Lower shelf for a training station on casters, 25 a year, indoors. Take the frame's middle as datum, x to the right, y to the back.

Three rails with level tops carry it: 40 mm wide, along x, at y = −480, 0 and 480. The outer two have M4 threads at x = −400, 0 and 400. Corner posts stand with their inner faces at x = ±480, from y = ±460 outward, with weld beads up to 4 mm proud. The shelf goes in from the front, between the posts, after welding.

Two 40 mm square posts stand on it at (310, 110) and (310, 395), each with an M8 thread in its lower end. Loose units slide about on top; the heaviest is an 18 kg compressor, between the middle and rear rails. Allow three times its weight for jolts.

The shelf is one flat plate, 956 x 980 mm, which goes in above the beads, between the posts, with 2 mm on each side. At each corner a notch of 4 x 36 mm widens that gap to 6 mm, clear of the weld beads.

It spans 440 mm between rails. With the compressor's 177 N in the middle of a strip 400 mm wide, 4 mm of aluminium sees 18 MPa, or 55 MPa with jolts, and bends about 2 mm. I accept that under a compressor.

5052-H32 cuts cleanly on the laser and keeps the plate light to slide in. Six M4 countersunk screws hold it, so no head catches a unit's foot. Two 9 mm holes pass the M8 screws into the posts from below. The top edges are broken by 0.4 mm on the router, for hands and for the powder coat.

The part in FreeCAD (millimetres):

```python
"""Shelf."""

import FreeCAD as App
import Part
from FreeCAD import Vector

SIDES = (-1, 1)


def corners(dx, dy, centre=(0, 0)):
    """The four corners of a pattern dx by dy."""
    return [(centre[0] + a * dx / 2, centre[1] + b * dy / 2) for a in SIDES for b in SIDES]


CLEARANCE = {3: 3.4, 4: 4.5, 5: 5.5, 6: 6.6, 8: 9}
SUNK_HEAD = 2.24
EDGE_BREAK = 0.4
WIDTH = 1040
DEPTH = 1000
TUBE = 40
SHELF_THICK = 4
POST_Y = (DEPTH - TUBE) / 2
INNER_X = WIDTH / 2 - TUBE
PLATE_X, PLATE_Y = INNER_X - 2, POST_Y + 10
PLATE_NOTCH = (8, 72)  # clears the welds at the posts
PLATE_SCREWS_X = (-400, 0, 400)
UPRIGHT_X = 310
UPRIGHTS_Y = (110, 395)


def slab(size, z0, z1, at=(0, 0), r=0):
    """A rectangular pad or pocket along z, with corners of radius r."""
    corner = Vector(at[0] - size[0] / 2, at[1] - size[1] / 2, z0)
    box = Part.makeBox(size[0], size[1], z1 - z0, corner)
    if r:
        box = box.makeFillet(r, [e for e in box.Edges if e.BoundBox.ZLength > (z1 - z0) / 2])
    return box


def drilled(spots, d, deep):
    """Plain holes, or threads that go right through."""
    return [Part.makeCylinder(d / 2, deep, Vector(x, y, 0)) for x, y in spots]


def countersunk(spots, m, deep):
    r, wide = CLEARANCE[m] / 2, SUNK_HEAD * m / 2
    sink = wide - r
    tools = []
    for x, y in spots:
        hole = Part.makeCylinder(r, deep - sink, Vector(x, y, 0))
        head = Part.makeCone(r, wide, sink, Vector(x, y, deep - sink))
        tools.append(hole.fuse(head))
    return tools


SHELF_SCREWS = [(x, side * POST_Y) for x in PLATE_SCREWS_X for side in SIDES]
UPRIGHT_SPOTS = [(UPRIGHT_X, y) for y in UPRIGHTS_Y]


def floor_plate(thick):
    plate = slab((2 * PLATE_X, 2 * PLATE_Y), 0, thick)
    plate = plate.cut([slab(PLATE_NOTCH, 0, thick, spot, 3) for spot in corners(2 * PLATE_X, 2 * PLATE_Y)])
    top_edges = [e for e in plate.Edges if all(abs(v.Z - thick) < 1e-4 for v in e.Vertexes)]
    return plate.makeChamfer(EDGE_BREAK, top_edges)


def make_shelf():
    shelf = floor_plate(SHELF_THICK)
    shelf = shelf.cut(countersunk(SHELF_SCREWS, 4, SHELF_THICK))
    return shelf.cut(drilled(UPRIGHT_SPOTS, CLEARANCE[8], SHELF_THICK))


result = make_shelf()
Part.show(result)
```
